This cover closes the rear opening of a robot's hull, over computer and radio. Datum: the middle of its stern edge, measured forward along its own slope of 4.3 degrees.

It rests on two machined edges, from 125 to 135 either side of the centre line and 186.5 long. They have M6 threads 130 out, at 20 and 142 forward. Between them a sponge frame, 250 wide and from 5 to 185.5 forward, pushes up with some 40 to 80 N. Ahead lies the deck, whose rebate for the lid is 202 wide and runs on to 208.5; there the deck's top stands 2 mm above the lid's underside. Two 222 mm angles get bonded underneath as stiffeners. Washing may add 1 kPa of suction from inside. It's seen, wiped by gloved hands, and taken off with a hex key. Twenty a year.

The lid has only to stay flat over a soft gasket, and the bonded angles do most of that. So it is a flat laser-cut sheet of 5052, 2 mm thick, with no bends: any fold at the edge would catch dirt and gloves.

It is 272 mm wide, 1 mm over each machined edge, and 186.5 long. A tab 200 wide carries on for another 21 mm into the deck's rebate, with 1 mm of room on each side. There the slope brings its top level with the deck, so there is no step to wipe round in the middle. The tab's outer corners have a radius of 6 mm and the others 2.

Four 7 mm holes give the M6 screws half a millimetre all round, enough for the scatter between two separate machined edges. Suction of 1 kPa over the 240 x 170 mm opening is 41 N, and it pulls the lid onto its seats.

CAD program (CadQuery, mm):

```python
"""Rear lid."""

from math import cos, radians
import cadquery as cq

SIDES = (-1, 1)
SHEET = 2
HULL_X = 125
CHEEK_T = 10
COVER_X = 136
COVER_HOLE_D = 7
SLOPE = 4.3
STERN_Y = 552
REAR_CHEEK_Y = 366
REAR_LID_SCREWS = (142, 20)
TAB_X = 100
TAB_Y = 345
LID_SCREW_X = HULL_X + CHEEK_T / 2
REAR_LID_L, TAB_L = (run / cos(radians(SLOPE)) for run in (STERN_Y - REAR_CHEEK_Y, REAR_CHEEK_Y - TAB_Y))

REAR_LID_HOLES = [(s * LID_SCREW_X, along) for s in SIDES for along in REAR_LID_SCREWS]

half = [(COVER_X, 0), (COVER_X, REAR_LID_L), (TAB_X, REAR_LID_L), (TAB_X, REAR_LID_L + TAB_L)]
lid = (
    cq.Workplane("XY")
    .polyline([*half, *((-x, y) for x, y in half[::-1])])
    .close()
    .extrude(SHEET)
    .edges("|Z and (not >Y)")
    .fillet(2)
    .edges("|Z and >Y")
    .fillet(6)
    .faces(">Z")
    .workplane(origin=(0, 0, SHEET))
    .pushPoints(REAR_LID_HOLES)
    .hole(COVER_HOLE_D)
)

result = lid
```
